The pane of an underwater lamp lets the light out and keeps the water from a 25 mm square room behind it.

- Behind: a flat plastic box, 52 mm square with 5 mm corner radii. An O-ring lies in its face on a square of 31.5 mm.
- In front: a cushion and a lid press the pane on. Their opening is 25 x 20 mm.
- Eight M4 bolts pass all layers, at the corners and mid-sides of a square, 21 mm from the centre lines.
- Pressure: 0.118 MPa at 12 m, from the front.
- Fresh water, and hand tools at assembly.
- Eight pieces a year.

Cast acrylic is clear, comes in sheet with faces smooth enough to seal on, and needs only its outline and holes routed. Neither face is machined.

The O-ring's square of 31.5 mm is the widest span that the water can load. At 5 mm thickness the stress is 0.287 x 0.118 x (31.5/5)^2 = 1.3 MPa, far below what acrylic bears for long. The thickness therefore serves stiffness under the bolts more than strength.

The outline follows the box, 52 mm square with 5 mm corners. The eight holes are 4.5 mm, so the shanks do not touch the acrylic and start cracks. They leave 2.75 mm to the edge, and 3 mm between the O-ring's centre line and the nearest hole.

The part in CadQuery (millimetres):

```python
"""Lamp window."""

import cadquery as cq

M4 = 4.5
LAMP = 52
LAMP_PITCH = 21
LAMP_PANE = 5
BOX_R = 5


def square_of_bolts(pitch):
    return [(i * pitch, j * pitch) for j in (1, 0, -1) for i in (-1, 0, 1) if i or j]


def box_plate(size, pitch, hole, thickness):
    return (
        cq.Workplane("XY")
        .rect(size, size)
        .extrude(thickness)
        .edges("|Z")
        .fillet(BOX_R)
        .faces(">Z")
        .workplane(origin=(0, 0, thickness))
        .pushPoints(square_of_bolts(pitch))
        .hole(hole)
    )


result = box_plate(LAMP, LAMP_PITCH, M4, LAMP_PANE)
```
